The outer end of each wheel on our combat robot needs a nose that covers the axle screw, stops it from backing out, and carries a screwed-in steel spike. Four wheels, four noses.

Zero is the outer face of the wheel's boss; plus is outward. The wheel's bore is 34 mm, and in it a steel cap lies at -2. On the cap sits the axle screw's round head, 14 mm across and 4.4 high. Three M4 x 25 screws on a 12.75 mm radius pass through the 3 mm cap into the hub, where they need about 10 mm of thread.

The spike has an M8 shank 20 mm long, plain for its first 2.5 mm, and a shoulder 12 mm across. Four wheel screws on a 22 mm radius must stay within reach of a 3 mm hexagon key, so keep within 40 mm diameter.

The robot may land on its side and rest 243 N on one spike. Knocks come from any direction.

Everything but the three screws lies round one axis, so this is a turned part. 6061 bar is light and holds an M8 thread well if it is long enough; I give it 20 mm.

The base is 37 mm across and bears on the wheel's boss. A 33.9 mm pilot, 2 mm long, centres it in the bore, so that side knocks don't load the M4 screws alone. Behind the pilot a hollow 15 mm wide and 5 deep takes the axle screw's head with 0.6 mm to spare. If that screw loosens, it can't get far.

The spike's shank reaches down to 9 mm and the hollow ends at 3, so a length of 29 mm leaves 6 mm between them. The nose is 12 mm across, matching the spike's shoulder, and a plain mouth clears the unthreaded part of the shank.

Three milled seats at 10 mm take the M4 heads, partly sunk in the slope. The screws then have 12 mm of cone and 3 mm of cap to cross, and 10 mm left for the hub.

CAD program (FreeCAD, mm):

```python
"""Cone. Its pilot enters the wheel's bore, and its hollow keeps the axle screw from backing out."""

import math

import FreeCAD as App
import Part
from FreeCAD import Vector

PITCH = {3: 0.5, 4: 0.7, 5: 0.8, 6: 1.0, 8: 1.25}
CLEAR = {3: 3.4, 4: 4.5, 5: 5.5, 6: 6.6, 8: 9.0}
LEAD_IN = 0.5
CONE_D = 37
CONE_RIM = 7
CONE_L = 29
CONE_NOSE = 12
CONE_PILOT = 2
CONE_BOLT_R, CONE_BOLT_ANGLE, CONE_BOLT_SEAT, CONE_BORE_D = 12.75, 60, 10, 8
CONE_ROOM_D, CONE_ROOM_L, CONE_MOUTH_D, CONE_MOUTH_L, CONE_THREAD = 15, 5, 8.5, 3, 23  # room for the axle screw's head, and the spike's thread
HUB_D = 34
CONE_PILOT_D = HUB_D - 0.1


def turned(outline):
    """A solid of revolution about z from (radius, z) corners."""
    points = [Vector(r, 0, z) for r, z in outline]
    face = Part.Face(Part.makePolygon(points + points[:1]))
    return face.revolve(Vector(0, 0, 0), Vector(0, 0, 1), 360)


pilot, room, core = CONE_PILOT_D / 2, CONE_ROOM_L - CONE_PILOT, round(8 - PITCH[8], 1) / 2
outside = [(pilot - LEAD_IN, -CONE_PILOT), (pilot, LEAD_IN - CONE_PILOT), (pilot, 0), (CONE_D / 2, 0), (CONE_D / 2, CONE_RIM), (CONE_NOSE / 2, CONE_L)]
steps = [(CONE_MOUTH_D / 2, CONE_L, CONE_L - CONE_MOUTH_L), (8 / 2, CONE_L - CONE_MOUTH_L, CONE_L - CONE_THREAD), (core, CONE_L - CONE_THREAD, room), (CONE_ROOM_D / 2, room, -CONE_PILOT)]
cone = turned(outside + [(r, z) for r, *ends in steps for z in ends])
for i in range(3):
    angle = math.radians(CONE_BOLT_ANGLE + i * 120)
    x, y = CONE_BOLT_R * math.cos(angle), CONE_BOLT_R * math.sin(angle)
    cone = cone.cut(Part.makeCylinder(CONE_BORE_D / 2, CONE_L, Vector(x, y, CONE_BOLT_SEAT)))
    cone = cone.cut(Part.makeCylinder(CLEAR[4] / 2, CONE_BOLT_SEAT + CONE_PILOT, Vector(x, y, -CONE_PILOT)))

result = cone
Part.show(result)
```
